Needed: the housing that carries a lift crank and its reducer in a warehouse robot, 2,000 a year.

Datum: the crank's axis, level and across the robot, and the reducer's mounting face. Distances run from that face toward the crank.
- Reducer: pilot 90, four M10 screws on a 136 circle at 45 degrees.
- Crank journal: runs in two needle bearings, 72 outside and 22 wide, kept 17 apart by a spacer. Its web begins at 76.
- Load: 10.3 kN on the crank pin at 107.5, mostly fore and aft.
- Two pedestals, 26 below the axis and 130 apart inside. M10 threads lie 78 ahead of and behind the axis, at 15 and 61. An 8 mm dowel stands between each pair, at 38, and 11 proud.
- Floor between the pedestals: 62.5 below the axis.
- The reducer must carry no side load.

The pin overhangs the bearings, so the nearer one sees 10.3 × 82.5 / 39 = 21.8 kN. The housing has to be stiff and its seats in line with the reducer. I cast it in ductile iron and bore the 90 pilot and one straight 71.98 seat in a single set-up. The spacer lets both bearings share that seat.

The reducer bolts to a 20 thick plate, 124 wide, which hangs between the pedestals and clears the floor by about 2. From it a 94 mm boss reaches to 75, 1 short of the crank's web, with at least 9 of wall round the bearings. Feet, 22 thick under the screw heads, run nearly the boss's full length and rise into it as gussets.

The rear dowel fits a reamed hole and takes the thrust with the four screws. The front one stands in a slot, 10 × 8.03, so it sets the direction without fighting the pitch of the two.

CAD program (build123d, mm):

```python
"""Lift bracket.

z runs along the crank's axis toward the crank, x to the rear and y up. z = 0 is the middle of the plate, 10 from the reducer's mounting face.
Names in _X, _Y and _Z are places in the robot, whose x, y and z run along z, x and y here.
"""

from functools import cache
from math import atan2, cos, degrees, hypot, radians, sin
from build123d import *

def polar(r, angle, centre=(0, 0)):
    return (centre[0] + r * cos(radians(angle)), centre[1] + r * sin(radians(angle)))


def corners(x, y):
    return [(x, y), (-x, y), (-x, -y), (x, -y)]


SIDES = (1, -1)  # rear, front
CAST_DRAFT = 1.5
GATE_TRIM = 0.6
PEDESTAL = 82
CUP_FIT = 0.02
SHAFT_Z = 108
CRANK_Y = -258
ROD_EYE_W = 30
LEVER_X = 12
CRANK_WEB = (72, 16)
MAIN_BEARING = (72, 22)
DOWEL_D = 8
DOWEL_DEPTH = 13
DOWEL_SLOT = (DOWEL_D + 2, DOWEL_D + 0.03)  # the lift bracket's front dowel only sets its direction, so the pitch of the two is free
CRANK_X = LEVER_X + ROD_EYE_W / 2 - CRANK_WEB[1] / 2
BRACKET_X, BRACKET_W, BRACKET_EAR_H, BRACKET_BOSS_D, BRACKET_RECESS = -55, 20, 22, 94, 14
BRACKET_FOOT_X, BRACKET_SCREWS = -27, corners(23, 78)
BRACKET_NOSE_X = CRANK_X - CRANK_WEB[1] / 2 - 1
REDUCER_PILOT = 90
REDUCER_SCREWS = [polar(68, 45 + 90 * k) for k in range(4)]
CLEARANCE = {3: 3.4, 4: 4.5, 5: 5.5, 6: 6.6, 8: 9, 10: 11}


def placed(spots, at, turn=0):
    return [polar(hypot(x, y), degrees(atan2(y, x)) + turn, at) for x, y in spots]


LIFT_BRACKET_SCREWS = placed(BRACKET_SCREWS, (BRACKET_FOOT_X, CRANK_Y))
BRACKET_FEET = [(BRACKET_FOOT_X, CRANK_Y + side * BRACKET_SCREWS[0][1]) for side in SIDES]


def outline(plane, points, radius=0):
    with BuildSketch(plane) as sketch:
        with BuildLine():
            turning = sum(a[0] * b[1] - b[0] * a[1] for a, b in zip(points, [*points[1:], points[0]]))
            Polyline(*(points if turning > 0 else points[::-1]), close=True)
        make_face()
        if radius:
            fillet(sketch.vertices(), radius)
    return sketch.sketch


def circles(plane, d, spots=((0, 0),)):
    with BuildSketch(plane) as sketch:
        with Locations(*spots):
            Circle(d / 2)
    return sketch.sketch


def rectangles(plane, w, h, radius=0, spots=((0, 0),)):
    with BuildSketch(plane) as sketch:
        with Locations(*spots):
            RectangleRounded(w, h, radius) if radius else Rectangle(w, h)
    return sketch.sketch


def level(z):
    return Plane.XY.offset(z)


def boss(d, z0, z1, spots=((0, 0),), draft=0, mode=Mode.ADD):
    """Round bosses from z0 to z1 on the part that is being built."""
    extrude(circles(level(z0), d, spots), z1 - z0, taper=draft, mode=mode)


def bore(d, z0, z1, spots=((0, 0),)):
    boss(d, z0, z1, spots, mode=Mode.SUBTRACT)


def dowel_holes(face, spots):
    """Reamed blind holes into a face, with the drill running on beyond them."""
    extrude(circles(face, DOWEL_D, spots), -DOWEL_DEPTH, mode=Mode.SUBTRACT)
    extrude(circles(face.offset(-DOWEL_DEPTH), DOWEL_D - 0.2, spots), -0.5, mode=Mode.SUBTRACT)
    extrude(circles(face.offset(-DOWEL_DEPTH - 0.5), DOWEL_D - 0.2, spots), -2.3, taper=59, mode=Mode.SUBTRACT)


SHAFT_RISE = SHAFT_Z - PEDESTAL
BRACKET_DOWELS = [(y - CRANK_Y, x - BRACKET_X) for x, y in BRACKET_FEET]
BRACKET_HOLES = [(y - CRANK_Y, x - BRACKET_X) for x, y in LIFT_BRACKET_SCREWS]


def foot_holes(spots, height, dowels):
    """Spot-faced M10 clearance holes and dowel holes in a foot that stands on a pedestal."""
    dowel_holes(Plane.XZ.offset(SHAFT_RISE), dowels)
    extrude(circles(Plane.XZ.offset(SHAFT_RISE), CLEARANCE[10], spots), -height, mode=Mode.SUBTRACT)
    extrude(circles(Plane.XZ.offset(SHAFT_RISE - height), 18, spots), -6, mode=Mode.SUBTRACT)


BRACKET_BODY, BRACKET_EAR, BRACKET_NOSE = (124, 122), 92, BRACKET_NOSE_X - BRACKET_X


@cache
def bracket_casting(stock):
    with BuildPart() as bracket:
        for depth in (BRACKET_W / 2, -BRACKET_W / 2 - stock):
            extrude(rectangles(Plane.XY, *BRACKET_BODY, 12), depth, taper=2)
        boss(BRACKET_BOSS_D, 0, BRACKET_NOSE + stock, draft=CAST_DRAFT)
        low, high = -SHAFT_RISE - stock - 1.5, BRACKET_EAR_H - SHAFT_RISE + 3
        inner = BRACKET_BODY[0] / 2 + 3
        wing = [(inner - 1, 3 - SHAFT_RISE), (inner + 1 + stock / 2, low), (BRACKET_EAR, low), (BRACKET_EAR, high), (inner, high), (35, 18)]
        for depth in (BRACKET_NOSE - 2, 3 - BRACKET_W / 2):
            extrude(outline(Plane.XY, wing + [(-x, y) for x, y in wing[::-1]], 2), depth, taper=1.2)
        extrude(circles(Plane.XY, MAIN_BEARING[0] - 10), 70, both=True, taper=-2, mode=Mode.SUBTRACT)
    return bracket.part


with BuildPart() as bracket:
    add(bracket_casting(0))
    extrude(rectangles(Plane.XZ.offset(SHAFT_RISE), 40, 140, 0, [(side * (BRACKET_BODY[0] / 2 + 21), 0) for side in SIDES]), 10, mode=Mode.SUBTRACT)
    split(bisect_by=Plane.XZ.offset(BRACKET_BODY[1] / 2 - GATE_TRIM), keep=Keep.BOTTOM)
    bore(REDUCER_PILOT, -BRACKET_W / 2, BRACKET_RECESS - BRACKET_W / 2)
    bore(MAIN_BEARING[0] - CUP_FIT, 0, BRACKET_NOSE)
    bore(10, -BRACKET_W / 2, BRACKET_W / 2, REDUCER_SCREWS)
    foot_holes(BRACKET_HOLES, BRACKET_EAR_H, BRACKET_DOWELS[:1])
    with BuildSketch(Plane.XZ.offset(SHAFT_RISE)):
        with Locations(BRACKET_DOWELS[1]):
            SlotOverall(*DOWEL_SLOT)
    extrude(amount=-DOWEL_DEPTH, mode=Mode.SUBTRACT)

result = bracket.part
```
